Design the inner support of a lifting pin in the base of a 5.5 t substation, four to a station and 800 a year. The pin, 40 mm in diameter, passes through the 6 mm web of a channel 126 mm high at mid-height and ends 70 mm inside the web's outer face; the channel's flanges end at 53 mm, and this part has to tie the pin to both of them. The rope pulls upward with up to 24 kN, 47 mm outside the web, which presses the pin's inner end down with about 22 kN; at the rear pins the back of a cross member stands 35 mm to one side of the axis, and the place is damp and open to the cable pit.

A pin held only by the 6 mm web would bend it with 24 000 N × 0.05 m = 1200 N m, so it needs a second support further inside. This plate lies across the tips of both flanges, with its middle 54 mm from the web's. The lever gives its load: 24 × 50 / 54 = 22 kN.

It is a plain rectangle with two ribs, laser cut from 8 mm and 6 mm S235 and welded in. At 118 mm it is 4 mm short of the channel at top and bottom. Steps of 1 mm would be too little for the welds to the flanges: two 1 mm fillets would carry 22 000 / (2 × 70 × 0.7) = 224 MPa. The 4 mm steps take 3 mm fillets, at 22 000 / (2 × 70 × 2.1) = 75 MPa. Its width of 70 mm just reaches the cross member beside the rear pins. A 40 mm hole would leave the pin no play, though it has to pass the web's hole as well; so this one is 40.5 mm, and the designer of the base's sides is asked to cut the web's from 40 to 40.5 mm too. The pin comes 9 mm through and can be welded round. Even if the whole load passed beside the hole, the stress would be 22 000 / ((70 − 40.5) × 8) = 93 MPa, well under the yield of mild steel.

The flanges alone would be the weak spot. Each would take 11 kN at its tip, 47 mm from the web; spread over 70 + 2 × 47 = 164 mm, that would bend its 6 mm with 11 000 × 47 / (164 × 6² / 6) = 525 MPa, against a yield of 235 MPa. Even half of that, if the plate keeps the tips from turning, would be too much. So the plate alone does not hold the pin: a 6 mm rib, 47 × 112 mm, stands between web and plate on each side of the pin. The ribs are welded to the plate on their inner sides before it goes in. The two ribs carry the load at 11 000 × 47 / (6 × 112² / 6) = 41 MPa, and a 3 mm fillet down the outer side of each holds it to the web at 11 000 × 47 / (2.1 × 112² / 6) = 118 MPa. At the front pins a cross member stands 30 mm from one rib, so the seam between them is laid with a stick electrode. At the rear pins one rib lies flat against the cross member's back, and its seam on the web can't be reached; there the cross member takes its place, with the plate's edge welded to its back. A seam in the corner behind that rib would hold it off and put the holes out of line, so the cross member's end must be welded to the channel on its other side only; a 3 mm fillet there, also 112 mm long, takes the rib's load at the same 118 MPa. So one shape serves all four pins. This shuts a pocket round the pin that no paint can reach, so all its seams, with the 1 mm gaps at the flanges, must be welded tight against the damp.

The part in build123d (millimetres):

```python
"""Pin gusset, about the pin's axis. Y runs inward from the flanges' tips, which lie 53 mm inside the web's outer face; Z is up."""

from build123d import *

CHANNEL_H, CHANNEL_W, CHANNEL_T = 126, 53, 6
LIFT_PIN_D = 40
PIN_PLATE_T = 8
GUSSET_W, GUSSET_STEP, RIB_T = 70, 4, 6  # the steps at the flanges' tips take 3 mm fillets
UP = (0, 0, 1)
RIGHT = (1, 0, 0)
IN = (0, 1, 0)
CUT = Mode.SUBTRACT


def plane(axis, at):
    """Square to an axis. Sketches on it are in (y, z), (x, z) or (x, y)."""
    return {"X": Plane.YZ.offset(at), "Y": Plane.XZ.offset(-at), "Z": Plane.XY.offset(at)}[axis]


def prism(sketch, axis, span, mode=Mode.ADD):
    """Extrudes a sketch over a span of an axis."""
    extrude(plane(axis, min(span)) * sketch, amount=max(span) - min(span), dir={"X": RIGHT, "Y": IN, "Z": UP}[axis], mode=mode)


def circles(d, spots=((0, 0),)):
    with BuildSketch() as s:
        with Locations(*spots):
            Circle(d / 2)
    return s.sketch


def rectangles(w, h, spots=((0, 0),), r=0):
    with BuildSketch() as s:
        with Locations(*spots):
            RectangleRounded(w, h, r) if r else Rectangle(w, h)
    return s.sketch


def holes(d, axis, span, spots=((0, 0),)):
    prism(circles(d, spots), axis, span, CUT)


with BuildPart() as p:
    prism(rectangles(GUSSET_W, CHANNEL_H - 2 * GUSSET_STEP), "Y", (0, PIN_PLATE_T))
    ribs = [(s * (GUSSET_W - RIB_T) / 2, 0) for s in (1, -1)]
    prism(rectangles(RIB_T, CHANNEL_H - 2 * CHANNEL_T - 2, ribs), "Y", (CHANNEL_T - CHANNEL_W, 0))  # they reach the web, and spare the flanges
    holes(LIFT_PIN_D + 0.5, "Y", (0, PIN_PLATE_T))  # the pin passes the web's hole as well

result = p.part
```
